The body of a counter-top potato cutter. x = 0 is the rear rod support's inner face, z = 0 the counter, y = 0 the middle.

- Two 12.7 mm guide rods at y ±67, z 125, with 217 mm free between supports. Each enters from the front; its M8 tail reaches 24.5 mm behind x = 0, washer and nut (8.4 mm) included.
- 24.5 mm sleeves slide on the rods.
- A 78.5 mm square pusher, corner down, travels along z 125.
- Potatoes up to 70 mm thick must centre sideways on that axis.
- The blade set, 114 mm square and corner down, seats at x 231. The rods' M6 front ends hold it, and a third M6 stud at z 58.
- Link pin at x 204, z 38, in a bush of 10 mm outside diameter; links 16 mm apart.
- A 13.6 mm wide lever tail swings through the floor as far as x 120. When open, the links stop at z 70, near x 106, and the lever lies back through the rear support, 12.7 mm wide and as low as z 93.
- Loads: 630 N forward per rod and 240 N at the stud, 1,200 N rearward at the link pin.
- Counter screws 6 mm; room 230 × 350 mm.
- Wet, salty; 4,000 a year.

Rods, links and blade set pull against each other, so I want one piece between them: an A356 gravity die casting, with slides for the two ends.

The middle is a 90 degree trough with 5 mm walls and its apex at z 65. That leaves about 3 mm beside the pusher and centres any potato sideways. An 18 mm slot in its floor, ending at x 128, lets the lever's tail through. A flat under the slot's lips at z 70 stops the links. Further forward the floor is closed.

Each end is a 14 mm upright with two rod bosses, its legs sweeping out to a foot bar 204 mm wide and 7 mm thick. The front upright is open in the middle so that the potato can pass. A lug behind it, 16 mm wide at the top and tapering down, takes the link bush.

The rear holes are 8.1 mm, so each rod's shoulder bears on the boss; the front ones are 12.8 mm. The bosses and the blade seat are milled. The program draws their outer faces at finished size, so the die must add 1 mm there to mill off. Six 7 mm holes and two slots take the counter screws.

The part in CadQuery (millimetres):

```python
"""Frame."""

import cadquery as cq
import math

SIDES = (-1, 1)
AXIS_Z = 125  # height of the rods and of the grid's centre
ROD_Y = 67
SPAN = 217  # between the rod bosses; x = 0 is the rear bosses' inner face
DRAFT = 1.5
UPRIGHT_T = 14
SEAT_X = SPAN + UPRIGHT_T
BOSS_R, BOSS_Z, BOSS_TOP = 13, AXIS_Z - 2, AXIS_Z + 9.5
GATEWAY_Y = 55.5  # the push block passes between the front bosses
FACED_Z = 109  # above this the bosses' inner faces are milled, to x = 0 and x = SPAN
LEG_Y, WAIST_Y = (50, 67.5), 48
KNEE_Z = 37
LEG_BACK = [(-UPRIGHT_T, 21, 14), (-37, 0)]  # x, z, radius: a leg sweeps out onto its foot bar
WINDOW_Z = 45
NOTCH_Z = 70  # apex of the rear upright's V
FOOT_Y, FOOT_T = 102, 7
FOOT_X = (-13, -33.5)  # the rear foot bar between its pads
PAD_X, PAD_Y = -38, 76
FRONT_X = 252.5
FOOT_HOLES = [(x, side * y) for x, y in ((-29, 93), (-25, 83.5), (-22, 41)) for side in SIDES]
FOOT_HOLE_D = 7
FOOT_SLOT_X, FOOT_SLOT_Y, FOOT_SLOT_L = 242.5, 86, 19  # one in each front foot
TROUGH_Z, TROUGH_R, TROUGH_T = 65, 12, 5  # apex of the V, radius of its bottom, wall
FLANGE_Y, FLANGE_Z = 62, 107
PARTING_Z = FLANGE_Z - TROUGH_T
SLOT_W, SLOT_END = 18, 128
REST_X, REST_Z = 92, 70  # the links of the open handle rest on a flat under both lips of the slot
BLEND_R = 2  # between trough and uprights
INNER_FACE = [(1.1, 140), (1.8, PARTING_Z), (0.4, 28), (FOOT_X[0], 9), (FOOT_X[0] - 0.4, 0)]  # x, z down an upright
LUG_W, LUG_R, LUG_TOP = 16, 10, TROUGH_Z + 3  # anchor of the links
ROD_D, ROD_PLAY = 12.7, 0.1  # 1/2 inch ground bar
ROD_THREAD = 8
STUD_THREAD = 6
STUD_Z, STUD_ROOT = AXIS_Z - ROD_Y, 12  # a third stud holds the blade set's bottom corner
ANCHOR = (204, 38)  # pin between links and frame
EYE_D = 10


def outline(*corners):
    """A sketch from corners (x, y) or (x, y, radius)."""
    points = [c[:2] for c in corners]
    clockwise = sum(a[0] * b[1] - a[1] * b[0] for a, b in zip(points, points[1:] + points[:1])) < 0
    sketch = cq.Sketch().face(cq.Wire.makePolygon(points[::-1] if clockwise else points, close=True))
    for x, y, r in (c for c in corners if len(c) == 3):
        sketch = sketch.reset().vertices(cq.selectors.NearestToPointSelector((x, y, 0))).fillet(r)
    return sketch.reset()


def both_sides(*half):
    """Corners of a half outline, followed by their mirror image in x = 0."""
    return [*half, *[(-c[0], *c[1:]) for c in reversed(half) if c[0]]]


def drafted(workplane, sketch, height, draft=DRAFT):
    """The sketch raised from the workplane to height, with its sides leaning inward by draft."""
    base = sketch.faces().val().outerWire()
    end = base.offset2D(-abs(height) * math.tan(math.radians(draft)), "intersection")[0]
    solid = cq.Solid.makeLoft([base, end.moved(cq.Location((0, 0, height)))])
    return cq.Workplane(obj=solid.moved(cq.Location(workplane.plane)))


def sharp_edges(part):
    """The edges at which two faces meet in a corner."""
    body = part.val()

    def is_sharp(edge):
        middle = edge.positionAt(0.5)
        normals = [face.normalAt(middle) for face in edge.ancestors(body, "Face").Faces()]
        return normals[0].dot(normals[-1]) < 0.9

    return part.edges().filter(is_sharp)


def trough_vee(offset, top):
    """Corners of the trough's V, moved outward by offset, from its right rim at the height top to its left."""
    apex = TROUGH_Z - offset * math.sqrt(2)
    return [(top - apex, top), (0, apex, TROUGH_R + offset), (apex - top, top)]


def leaning_plane(high, low, inset=0):
    """The plane of an upright's inner face from high to low, facing the trough."""
    return cq.Plane((low[0] - inset, 0, low[1]), (0, 1, 0), (high[1] - low[1], 0, low[0] - inset - high[0] + inset))


def outboard():
    """All that lies behind the rear upright's inner face."""
    room = (
        cq.Workplane("XZ", origin=(0, 140, 0))
        .placeSketch(outline(*INNER_FACE[1:], (-70, 0), (-70, 170), (5, 170), (5, PARTING_Z)))
        .extrude(280)
    )
    # inside the trough the face leans like its upper part
    vee = cq.Workplane("YZ").placeSketch(outline(*trough_vee(TROUGH_T, PARTING_Z))).extrude(5)
    behind = cq.Workplane(leaning_plane(*INNER_FACE[:2])).rect(400, 400).extrude(-200)
    return room.union(vee).intersect(behind)


def legs():
    """The rear upright down to its foot bar: V notch, two rod bosses, and two legs cranked outward."""
    under_boss = (ROD_Y + BOSS_R / math.sqrt(2), BOSS_Z - BOSS_R / math.sqrt(2))
    waist = (WAIST_Y, under_boss[1] - under_boss[0] + WAIST_Y)
    end_view = (
        outline(*both_sides((7, NOTCH_Z + 7, 8), (ROD_Y - 9, NOTCH_Z + ROD_Y - 9), under_boss, (*waist, 12),
                            (LEG_Y[1], KNEE_Z, 20), (LEG_Y[1], 3), (LEG_Y[0], 3), (LEG_Y[0], WINDOW_Z, 6)))
        .push([(side * ROD_Y, BOSS_Z) for side in SIDES])
        .circle(BOSS_R)
        .reset()
        .push([(0, BOSS_TOP + 10)])
        .rect(4 * ROD_Y, 20, mode="s")
        .reset()
        .clean()
        .vertices(">Y")
        .fillet(5)
        .reset()
    )
    for side in SIDES:
        corner = cq.selectors.NearestToPointSelector((side * (ROD_Y - BOSS_R), BOSS_Z, 0))
        end_view = end_view.vertices(corner).fillet(6).reset()
    side_view = (
        cq.Workplane("XZ", origin=(0, FOOT_Y, 0))
        .placeSketch(outline((5, 0), (5, 150), (-UPRIGHT_T, 150), *LEG_BACK))
        .extrude(2 * FOOT_Y)
    )
    upright = drafted(cq.Workplane("YZ", origin=(3, 0, 0)), end_view, -40).intersect(side_view)
    return (
        sharp_edges(upright)
        .filter(lambda e: e.positionAt(0.5).x < 1 - UPRIGHT_T and e.positionAt(0.5).z > 5)
        .fillet(1.5)
    )


def upright_on_foot(foot_end):
    start = FOOT_X[0] + 1
    foot = outline(*both_sides((FOOT_Y, -3), (FOOT_Y, FOOT_T, 2.5)))
    return (
        drafted(cq.Workplane("YZ", origin=(start, 0, 0)), foot, foot_end - start)
        .faces("<X")
        .edges()
        .filter(lambda e: e.Center().z > 0)
        .fillet(1.2)
        .union(legs())
        .intersect(outboard())
    )


def gateway():
    """The opening of the front upright, which carries the trough's V on to the blades."""
    right, bottom, left = trough_vee(0, TROUGH_Z + GATEWAY_Y)
    return (
        cq.Workplane("YZ", origin=(SPAN - 5, 0, 0))
        .placeSketch(outline((GATEWAY_Y + 1, 150), (*right, 5), bottom, (*left, 5), (-GATEWAY_Y - 1, 150)))
        .extrude(UPRIGHT_T + 10)
    )


def trough_section():
    right, bottom, left = trough_vee(0, FLANGE_Z)
    under = trough_vee(TROUGH_T, PARTING_Z)
    return outline((FLANGE_Y, PARTING_Z), (FLANGE_Y - 0.1, FLANGE_Z, 2), right, bottom, left, (0.1 - FLANGE_Y, FLANGE_Z, 2),
                   (-FLANGE_Y, PARTING_Z), (*under[2], 3), under[1], (*under[0], 3))


def blend(high, low, far_corner):
    """The trough's rear end, filleted onto the inner face from high to low; the side of the wall toward far_corner is kept."""
    face = cq.Plane((low[0] - 0.05, 0, low[1]), (0, 1, 0), (high[1] - low[1], 0, low[0] - high[0]))
    end = (
        cq.Workplane("YZ")
        .placeSketch(trough_section())
        .extrude(3 * BLEND_R)
        .union(cq.Workplane(face).rect(300, 300).extrude(-3))
    )
    end = (
        sharp_edges(end)
        .filter(lambda e: abs(face.toLocalCoords(e.positionAt(0.5)).z) < 0.01 and e.Length() < 200)
        .fillet(BLEND_R)
        .cut(cq.Workplane(face).rect(400, 400).extrude(-10))
    )
    right, bottom, left = trough_vee(TROUGH_T / 2, PARTING_Z)
    y, z = far_corner
    kept = (
        cq.Workplane("YZ")
        .placeSketch(outline((y, z), (y, PARTING_Z), right, bottom, left, (-y, PARTING_Z), (-y, z)))
        .extrude(3 * BLEND_R)
    )
    return end.intersect(kept)


def link_rest():
    """The room under the slot that the links swing into."""
    return (
        cq.Workplane("XZ", origin=(0, SLOT_W, 0))
        .placeSketch(outline((REST_X - 10, REST_Z - 10), (REST_X, REST_Z), (SLOT_END - 6, REST_Z), (SLOT_END + 4, REST_Z - 10)))
        .extrude(2 * SLOT_W)
    )


def link_lug():
    """The lug under the trough that anchors the links."""
    x, z = ANCHOR[0], ANCHOR[1] - LUG_R
    side_view = (
        cq.Workplane("XZ", origin=(0, LUG_W, 0))
        .placeSketch(outline((x - 2 * LUG_R, LUG_TOP), (x - LUG_R + 2, z, LUG_R - 1), (x + LUG_R - 0.5, z, LUG_R - 1),
                             (SPAN - 2, WINDOW_Z + 1), (SPAN + 4, WINDOW_Z + 1), (SPAN + 4, LUG_TOP)))
        .extrude(2 * LUG_W)
    )
    block = drafted(cq.Workplane("XY", origin=(SPAN - 15, 0, LUG_TOP)), cq.Sketch().rect(50, LUG_W), -LUG_TOP)
    return block.intersect(side_view)


def frame_casting():
    """The frame before its holes and the bosses' inner faces are machined; the outer faces are drawn at finished size, without milling stock."""
    middle = (SPAN / 2, 0, 0)
    casting = cq.Workplane("YZ", origin=(-3, 0, 0)).placeSketch(trough_section()).extrude(SPAN + 6)
    for end in (blend(*INNER_FACE[:2], (ROD_Y, AXIS_Z)), blend(*INNER_FACE[1:3], (FLANGE_Y, WINDOW_Z))):
        casting = casting.union(end).union(end.mirror("YZ", middle))

    # slot for the handle's tail
    slot = outline((-20, -SLOT_W / 2, 4), (SLOT_END, -SLOT_W / 2, 4), (SLOT_END, SLOT_W / 2, 4), (-20, SLOT_W / 2, 4))
    casting = casting.cut(drafted(cq.Workplane("XY", origin=(0, 0, TROUGH_Z - 5)), slot, 20, -DRAFT))
    casting = casting.cut(link_rest())

    casting = casting.union(upright_on_foot(PAD_X))
    casting = casting.union(upright_on_foot(SPAN - FRONT_X).mirror("YZ", middle))
    casting = casting.union(link_lug()).cut(gateway())

    # the rear foot bar is narrower between its pads
    recess = outline((PAD_X - 3, -PAD_Y - 3), (FOOT_X[1], 3 - PAD_Y, 4), (FOOT_X[1], PAD_Y - 3, 4), (PAD_X - 3, PAD_Y + 3))
    return casting.cut(cq.Workplane("XY").placeSketch(recess).extrude(FOOT_T))


def foot_slots():
    return (
        cq.Workplane("XY")
        .pushPoints([(FOOT_SLOT_X, side * FOOT_SLOT_Y) for side in SIDES])
        .slot2D(FOOT_SLOT_L, FOOT_HOLE_D + 0.5, 90)
        .extrude(FOOT_T + 1, taper=2)
    )


frame = frame_casting().cut(foot_slots())
frame = frame.cut(
    cq.Workplane("XY", origin=(SPAN / 2, 0, FACED_Z)).box(SPAN, 2 * FOOT_Y, 40, centered=(True, True, False))
)
frame = frame.cut(
    cq.Workplane("XY", origin=(0, 0, -1.5 * FOOT_T)).pushPoints(FOOT_HOLES).circle(FOOT_HOLE_D / 2).extrude(3 * FOOT_T)
)
for x, d in ((-UPRIGHT_T, ROD_THREAD), (SPAN, ROD_D)):
    frame = frame.cut(
        cq.Workplane("YZ", origin=(x, 0, 0))
        .pushPoints([(side * ROD_Y, AXIS_Z) for side in SIDES])
        .circle((d + ROD_PLAY) / 2)
        .extrude(UPRIGHT_T)
    )
for d, depth in ((STUD_THREAD, STUD_ROOT + 2), (STUD_THREAD - 1, STUD_ROOT + 5)):
    frame = frame.cut(cq.Workplane("YZ", origin=(SEAT_X, 0, STUD_Z)).circle(d / 2).extrude(-depth))
frame = frame.cut(
    cq.Workplane("XZ", origin=(ANCHOR[0], LUG_W, ANCHOR[1])).circle(EYE_D / 2).extrude(2 * LUG_W)
)

result = frame
```
